The round plastic shell of a hospital robot has to be held to the flat plates inside it. This part makes that connection at four places.

- The shell's inside has a radius of 257 mm. Its 4.5 mm hole lies 32 mm from the plate's face.
- The plate has a 4.5 mm hole, 236.8 mm from the shell's centre, on the same bearing.
- At two places the part stands on a 5 mm plate; at the other two it hangs under a 3 mm one. The same part must serve both.
- Once the shell is on, nobody can reach behind it. Shells are taken off and refitted often.
- A person or trolley may push or pull the shell at the hole with 50 N.
- The parts get damp when the robot is wiped.
- 1,200 a year.

With no hand behind the shell, both threads must be captive. The part is an angle of 2 mm steel, laser cut and bent, with 5.4 mm holes for M4 clinch nuts: one in the foot, 20 mm behind the upright's face, and one in the upright, 32 mm above the foot's underside. It is zinc plated against the damp.

The upright is flat and the shell is curved. Over a width of 20 mm the curve falls away by 10² / (2 × 257) = 0.19 mm, so a face set at a radius of 256.8 mm just clears the shell at its corners, and the screw bends the plastic by no more than the 0.2 mm left at the hole.

The weakest section is the foot beside its nut hole, 14.6 mm wide. 50 N on a 32 mm lever gives 1,600 N mm, and over 9.7 mm³ that is 164 MPa, under the steel's 235. The upright ends 8 mm beyond its hole's centre, as does the foot.

The part in CadQuery (millimetres):

```python
"""Cover bracket."""

import cadquery as cq

CLINCH_HOLE = {3: 4.2, 4: 5.4, 5: 6.4, 6: 8.7}
THIN = 2
BRACKET_W, BRACKET_FOOT, BRACKET_HOLE, BRACKET_TIP = 20, 28, 20, 8
BRACKET_RISE = 32

height = BRACKET_RISE + BRACKET_TIP
width = BRACKET_W

piece = (
    cq.Workplane("XZ")
    .polyline([
        (-BRACKET_FOOT, 0),
        (0, 0),
        (0, height),
        (-THIN, height),
        (-THIN, THIN),
        (-BRACKET_FOOT, THIN),
    ])
    .close()
    .extrude(width / 2, both=True)
)

# The bend: inner radius THIN, outer radius one sheet more
piece = (
    piece.edges("|Y")
    .edges(cq.selectors.NearestToPointSelector((-THIN, 0, THIN)))
    .fillet(THIN)
)
piece = (
    piece.edges("|Y")
    .edges(cq.selectors.NearestToPointSelector((0, 0, 0)))
    .fillet(2 * THIN)
)

# Clinch nut holes in the foot and the web
foot_hole = (
    cq.Workplane("XY", origin=(-BRACKET_HOLE, 0, 0))
    .circle(CLINCH_HOLE[4] / 2)
    .extrude(THIN)
)
web_hole = (
    cq.Workplane("YZ", origin=(-THIN, 0, BRACKET_RISE))
    .circle(CLINCH_HOLE[4] / 2)
    .extrude(THIN)
)

result = piece.cut(foot_hole).cut(web_hole)
```
